The cover of a battery-powered spraying drone keeps rain and spray mist off its packs and electronics, and comes off by hand at every battery change. Taking the centre of the hub's roof as datum, it stands on a foam strip 8 mm wide that follows a rounded hexagon 284 x 254 mm and is pressed to 2.7 mm; it is held by one M4 screw into a central post 105 mm high, and deck ears 10 to 13 mm above the roof, with edges 126 mm from the centre, facing 29° off the side axis, keep it from turning. Below it must fit two packs with edges rounded by 6 mm, together 160 mm wide, 78 mm high and reaching 95 mm forward and 100 mm back, plugs and sockets up to 41 mm high that reach 122 mm forward, and two 50 mm receivers 67 mm to each side, 106 mm high. It lives in full sun, and 150 are needed a year.

A large thin shell at 150 a year doesn't pay for an injection mould, so I vacuum-form it. ASA stands up to sunlight without paint. The tool is raised, so the inside is the accurate face, which matters for the ears that keep the cover square.

Forming asks for draft and soft corners: the walls lean 3° and the main edges have a 36 mm radius, which limits thinning. The wall is 1.6 mm.

The general roof is 101 mm high, and its inside lies lower than the receivers' tops. Two bumps, 82 mm across and 11 mm high, clear them by 7 mm, so the whole cover needn't grow. Front and rear slope down at 22° from 48 mm off centre, still above the packs.

A small crown, 3 mm high, seats on the central post. Its 4.5 mm hole is the only one in the shell, so there is just one screw to seal.

CAD program (CadQuery, mm):

```python
"""Canopy. Its rim lies on z = 0, which is 2.7 mm above the hub's roof."""

import math
import cadquery as cq

SIDES = (1, -1)
CLEAR = {2: 2.4, 2.5: 2.9, 3: 3.4, 4: 4.5, 5: 5.5}
CANOPY_H, CANOPY_WALL, CANOPY_R, CANOPY_DRAFT = 101, 1.6, 36, 3
CANOPY_PLAN = (142, 127, 56)  # half width, half length, half of the flat front
BROW_Y, BROW_ANGLE = 48, 22
BUMP_X, BUMP_D, BUMP_H = 67, 82, 11
CROWN_D, CROWN_H, BUMP_BLEND = 26, 3, 3


def sin(angle):
    return math.sin(math.radians(angle))


def cos(angle):
    return math.cos(math.radians(angle))


def canopy_core(z=0):
    """The hexagon that the canopy's walls keep their distance from."""
    a, b, flat = CANOPY_PLAN[0] - CANOPY_R, CANOPY_PLAN[1] - CANOPY_R, CANOPY_PLAN[2]
    points = [(a, 0), (flat, b), (-flat, b), (-a, 0), (-flat, -b), (flat, -b)]
    return cq.Workplane("XY", origin=(0, 0, z)).polyline(points).close()


def canopy_body(inset, below=0):
    """The canopy's outside, or with inset its inside: a hexagon with a brow fore and aft, rounded all over."""
    top = CANOPY_H - CANOPY_R
    # the drafted core starts 20 below the rim, where it is wider
    spread = 20 * math.tan(math.radians(CANOPY_DRAFT))
    core = canopy_core(-20).offset2D(spread, "intersection").extrude(top + 20, taper=CANOPY_DRAFT)
    for s in SIDES:
        brow = cq.Plane((0, s * BROW_Y, top), (1, 0, 0), (0, s * sin(BROW_ANGLE), cos(BROW_ANGLE)))
        core = core.cut(cq.Workplane(brow).rect(400, 400).extrude(100))
    core = core.solids()
    body = core.union(core.shell(CANOPY_R - inset))
    body = body.intersect(
        cq.Workplane("XY", origin=(0, 0, -below)).box(400, 400, 200, centered=(True, True, False))
    )

    for x, d, high, r in ((BUMP_X, BUMP_D, BUMP_H, 6), (-BUMP_X, BUMP_D, BUMP_H, 6), (0, CROWN_D, CROWN_H, 4)):
        foot, rim = d / 2 - inset, CANOPY_H + high - inset
        bump = (
            cq.Workplane("XZ", origin=(x, 0, 0))
            .polyline([(0, top + 15), (foot + 2.5, top + 15), (foot - 2.5, rim), (0, rim)])
            .close()
            .revolve(360, (0, 0, 0), (0, 1, 0))
            .faces(">Z")
            .edges()
            .fillet(r - inset)
        )
        body = body.union(bump)
        if d == BUMP_D:
            # the seam where the bump meets the body
            body = (
                body.edges()
                .filter(
                    lambda e: e.Center().z < CANOPY_H + 0.1
                    and math.hypot(e.Center().x - x, e.Center().y) < foot
                )
                .fillet(BUMP_BLEND + inset)
            )
    return body


screw_hole = (
    cq.Workplane("XY", origin=(0, 0, CANOPY_H + CROWN_H))
    .circle(CLEAR[4] / 2)
    .extrude(-10)
)

result = canopy_body(0).cut(canopy_body(CANOPY_WALL, 1)).cut(screw_hole)
```
